Laser sensors look down on trays as they pass between two towers. This part carries one sensor above a fixed clamp and lets the fitter set its height and direction.
- Both clamps, the fixed one and the sensor's, are 20 mm high with a 12.1 mm bore. Each grips with one M5 set screw.
- Heights from the fixed clamp's middle to the sensor clamp's middle: 198 mm at two places, 75 mm at the other two.
- Below the fixed clamp there is at least 150 mm of free height at the two low places, and 10 mm at the others.
- The sensor weighs 90 g. A knock of 20 N should not move it by more than 0.5 mm.
- Fitters will loosen and reset it repeatedly.
- 120 a year.

One length can serve all four places. The high position needs 198 mm plus half a clamp at each end, 218 mm, so the rod is 220 mm. At the low position the surplus hangs below the fixed clamp, where there is room.

The clamps ask for 12 mm. From the top of the fixed clamp to the middle of the sensor's clamp is 188 mm, and a 20 N knock there bends the rod by 20 x 188³ / (3 x 210,000 x 1,018) = 0.2 mm.

Ground, hardened shaft is bought to diameter, so it only has to be cut off and tumbled. The hard surface matters because of the set screws: in soft bar each one leaves a dent, and the next small adjustment slips back into it. The rod has no flat or groove, which leaves height and direction free.

The model, in CadQuery:

```python
"""Sensor rod."""

import cadquery as cq

ROD_D = 12
ROD_L = 220

result = cq.Workplane("XY").circle(ROD_D / 2).extrude(ROD_L)
```
